- End stop for a palletizing robot: one stops the lower arm as it swings back, the other stops the elbow as it folds.
- It must absorb about 0.9 kJ within 20 mm, and keep the peak force under about 150 kN.
- It is glued to a steel plate, 74 × 100 with 5 mm corners.
- Two M10 cap screws, 50 apart along the long middle line, hold the plate. Their heads, 16 across and 10 high, stand on the plate and must be reached with a key from the front.
- The striking face arrives 50 mm above the plate. On the lower arm it is a lug, which covers 84 of the block's 100 and about 70 of its 74. At the elbow it is the crank's fork: two cheeks, each 19 wide and 62 apart, which press on the two ends of the 100.
- Grease and dust; used only in a crash or at set-up.
- 300 a year.

A spring or damper would need upkeep for something that may never be struck. A solid block of hard TPU, about 63 Shore D, has no moving parts and tolerates grease.

The block fills the plate, 74 × 100, and is 49.65 high. If its force rises about evenly, 0.9 kJ in 12.5 mm means a peak of 2 × 900 / 0.0125 = 144 kN. The lug presses on about 5,300 mm² beside the wells, so that is 27 MPa at 25 per cent squeeze. Both figures are estimates until a drop test.

The fork's cheeks press on 2,700 mm² at most. They set the grade. In 60 Shore D the lug stops in 14 mm at 129 kN, but 0.9 kJ drives the cheeks in by 20 mm at 92 kN, and their rounded ends take them further, past the limit. At 63 the block is about a quarter stiffer, and the fork stops in 18 to 19 mm. That leaves only 1 to 2 mm here, and 6 kN at the lug. The drop test needs both strikers.

Two 19 mm wells run right through, so the screws clamp the steel plate and not the plastic. The heads stand 10 high. Even where the fork squeezes the block to about 31, it stays 21 clear of them.

At 300 a year a mould would not pay. Blocks are sawn from bar and drilled, and their four upright corners are milled to 5 mm.

The part in CadQuery (millimetres):

```python
"""Arm buffer, of TPU of about 63 Shore D."""

import cadquery as cq

ARM_BUFFER = (74, 100, 56)
BUFFER_PLATE = 6.35
ARM_BUFFER_SCREWS = [(0, j * ARM_BUFFER[1] / 4) for j in (1, -1)]
BUFFER_CORNER, BUFFER_WELL = 5, {8: 16, 10: 19}
size = ARM_BUFFER
places = ARM_BUFFER_SCREWS
screw = 10

pad = (
    cq.Workplane("XY")
    .box(*size[:2], size[2] - BUFFER_PLATE, centered=(True, True, False))
    .edges("|Z")
    .fillet(BUFFER_CORNER)
    .faces(">Z")
    .workplane(origin=(0, 0, 0))
    .pushPoints(places)
    .hole(BUFFER_WELL[screw])
)

result = pad
```
